- Ties the bell of a gimbal's roll motor to a carrier plate that floats on dampers. The bell stands still; the motor's base and the camera turn.
- Datum: the roll axis. Sizes are (sideways, up).
- Bell: 27.8 mm diameter. Its flat rear end has three M2 threads on a 12 mm circle, 2.7 mm deep, and a 3 mm shaft that stands 2 mm out.
- Carrier: 2 mm thick with a 30 mm bore round the bell. Its rear face lies 3.5 mm ahead of the bell's end. M2 x 6 screws come through it from the front at (±9.5, ±14.8).
- Damper heads, 9 mm across, stand on the carrier's rear face at (±17, ±12.5).
- Load: 0.25 kg hung up to 62 mm ahead of the bell's end, and 0.05 N m about the axis.
- Need: 1,500 a year.

The bell ends 3.5 mm behind the carrier, so the bracket is a flat spider on the bell with four feet that reach forward.

It is milled from 6061 plate. A 19 mm disc, 2.5 mm thick, covers the three bell screws. M2 x 5 screws through it use 2.5 mm of the bell's 2.7 mm thread. A 3 mm reamed centre hole fits over the shaft end and keeps bell and bracket in line.

Four 5 mm wide arms run out to feet of the same diameter, 6 mm high overall. They are tapped M2 right through, and the carrier's screws engage 4 mm. At 5 mm the feet stay 1.2 mm clear of the bell and about 0.8 mm clear of the damper heads, so there is little room for thicker ones. The load is small: 2.4 N x 62 mm, shared by two pairs of feet 29.6 mm apart, is under 3 N per foot.

The part in build123d (millimetres):

```python
"""Roll bracket. Holds the roll motor's bell; lying on its back, with its feet up"""

from math import atan, cos, degrees, hypot, radians, sin
from build123d import *

CLEAR = {2: 2.4, 2.5: 2.9, 3: 3.4}
ABOVE = (Align.CENTER, Align.CENTER, Align.MIN)
NOSE_X = -117.5
SHAFT_D = 3
CAP_HOLES = [(6 * cos(radians(a)), 6 * sin(radians(a))) for a in (0, 120, 240)]  # M2 on a 12 mm circle
GIMBAL_MOTOR = dict(length=22, skirt=7.5, stack=(9, 17), cap=19.3)
TILT_X = -168
CROSS_X = 37.5
CROSS_T = 3
CARRIER_X = NOSE_X - TILT_X
WEB_T = 2
LUG_T = 5
DAMPER_BODY = 7
WEB_X = CARRIER_X - LUG_T / 2
REAR_X = WEB_X + WEB_T + DAMPER_BODY
BELL_X = CROSS_X + CROSS_T + GIMBAL_MOTOR["length"]
BRACKET_FEET = [(a * 9.5, b * 14.8) for a in (1, -1) for b in (1, -1)]
BRACKET_T, BRACKET_FOOT_D, BRACKET_DISC = 2.5, 5, 19
BRACKET_H = BELL_X + BRACKET_T - REAR_X - WEB_T

x, y = BRACKET_FEET[0]
with BuildPart() as bracket:
    with BuildSketch() as spider:
        Circle(BRACKET_DISC / 2)
        for side in (1, -1):
            SlotCenterToCenter(2 * hypot(x, y), BRACKET_FOOT_D, rotation=side * degrees(atan(y / x)))
        fillet(spider.vertices().filter_by(lambda v: abs(hypot(v.X, v.Y) - BRACKET_DISC / 2) < 0.01 and abs(v.Y) > 1), 2)
    extrude(amount=BRACKET_T)
    with Locations(*BRACKET_FEET):
        Cylinder(BRACKET_FOOT_D / 2, BRACKET_H, align=ABOVE)
        Hole(2 / 2)
    with Locations(*CAP_HOLES):
        Hole(CLEAR[2] / 2)
    Hole(SHAFT_D / 2)  # centres on the motor's shaft

result = bracket.part
```
